When our drone is folded, two arms cross at each side of the frame, one over the other. I need one piece per side that holds both, and lets go when pulled by hand.

Measure x outward from the craft's middle and z from mid-height of the frame. The arms are 40 mm tubes that pass x = 188 at z = +60 and -60, at 18° to the craft's length. They arrive from outboard, the upper one descending at 13°, the lower one rising at 13°.

The piece is fixed between two upright flanges, 8 mm apart at the foot and 8.7 mm at the top, from x = 122 to the frame's edge at x = 140. The space there runs from z = -20 to +19, with M4 holes at x = 130, z = ±10.

With the craft on its side, an arm pulls outward with 31 N. Sun, dust and spray. 2,400 a year.

A snap grip must spread and recover at every folding, yet hold 31 N. I mould it in TPU of 74 Shore D, stiff enough that I expect over 50 N per jaw, to be tested.

The piece is a flat plate 8 mm thick, which fills the gap between the flanges at their foot. Its two M4 bolts draw them against it higher up, where they stand up to 0.7 mm wider. Each jaw has a 42.6 mm bore and a 34 mm mouth. The slanting 40 mm tube is 42 mm high in the plate's plane, so it spreads the mouth by at least 8 mm going in. The mouths face outward and tilt 8° toward the arriving arm.

The tubes cross the plate at 18°, so both ends of each bore flare by 20°; a straight bore would bear on its edges. The jaws are 66 mm across outside, about 12 mm thick round the bore. Everything lies in one plane, so a simple two-part mould does it.

The part in OpenSCAD (millimetres):

```openscad
// Arm clip. Holds a folded front arm in its upper jaw and a rear arm in its lower one.
//
// Drawn flat: x runs outward from the craft's middle, y up from mid-height of the frame (the brief's z), and z = 0 is halfway through the plate.

$fn = 192;
eps = 0.01;

CLEAR_M4 = 4.5;  // clearance hole for metric screws
SIDES = [1, -1];
FOAM_GAP = 1;
BAY_H = 40;
WAIST_X = 140;
RIM_H = BAY_H - FOAM_GAP;
RIM_FLANGE_X = 122;
CLIP_T = 8;
CLIP_X = 188;
CLIP_Z = 60;
JAW_BORE = 42.6;
JAW_FLARE = 20;
JAW_D = 66;
JAW_MOUTH = 34;
JAW_LIP = 15;
JAW_ANGLE = 8;
CLIP_WAIST_X = 174;
CLIP_BOLT_X = 130;
CLIP_BOLT_Z = 10;

function unit(v) = v / norm(v);

// Points of an arc of radius r that rounds the corner p between a and b.
function corner(a, p, b, r, steps = 24) =
    let (
        u = unit(a - p),
        v = unit(b - p),
        half = acos(u * v) / 2,
        centre = p + unit(u + v) * r / sin(half),
        first = p + u * r / tan(half) - centre,
        start = atan2(first[1], first[0]),
        sweep = sign(cross(-u, v)) * (180 - 2 * half)
    )
    [for (i = [0:steps])
        let (angle = start + sweep * i / steps)
        centre + r * [cos(angle), sin(angle)]];

function xy(point) = [point[0], point[1]];

// A polygon through (x, y, corner radius), where radius 0 is a sharp corner.
module rounded(points) {
    n = len(points);
    polygon([
        for (i = [0:n - 1])
            let (p = points[i])
            each p[2] == 0
                ? [xy(p)]
                : corner(xy(points[(i + n - 1) % n]), xy(p), xy(points[(i + 1) % n]), p[2])
    ]);
}

function half_web(tongue) = [
    [CLIP_WAIST_X, 14, 12],
    [CLIP_X + 10, CLIP_Z - 26, 0],
    [CLIP_X - 25, CLIP_Z + 15, 0],
    [WAIST_X + 0.5, BAY_H / 2 + 2.8, 0],
    [WAIST_X + 0.5, tongue, 0],
    [RIM_FLANGE_X, tongue, 2]
];

upper = half_web(RIM_H - BAY_H / 2);
lower = half_web(BAY_H / 2 - 0.2);

module web() {
    rounded(concat(
        upper,
        [for (i = [len(lower) - 1:-1:0]) [lower[i][0], -lower[i][1], lower[i][2]]]
    ));
}

module at_jaws() {
    for (z = SIDES)
        translate([CLIP_X, z * CLIP_Z])
            rotate(z * JAW_ANGLE)
                children();
}

module profile() {
    difference() {
        union() {
            web();
            at_jaws() circle(d = JAW_D);
        }
        at_jaws() {
            translate([0, -JAW_MOUTH / 2]) square([JAW_D, JAW_MOUTH]);
            translate([JAW_LIP, -JAW_D / 2]) square([JAW_LIP, JAW_D]);
        }
        for (z = SIDES)
            translate([CLIP_BOLT_X, z * CLIP_BOLT_Z]) circle(d = CLEAR_M4);
    }
}

// The jaw's bore, narrowest halfway through the plate and flared to both faces.
module bore() {
    h = CLIP_T / 2 + eps;
    wide = JAW_BORE / 2 + h * tan(JAW_FLARE);
    rotate_extrude()
        polygon([[0, -h], [wide, -h], [JAW_BORE / 2, 0], [wide, h], [0, h]]);
}

difference() {
    linear_extrude(height = CLIP_T, center = true) profile();
    at_jaws() bore();
}
```
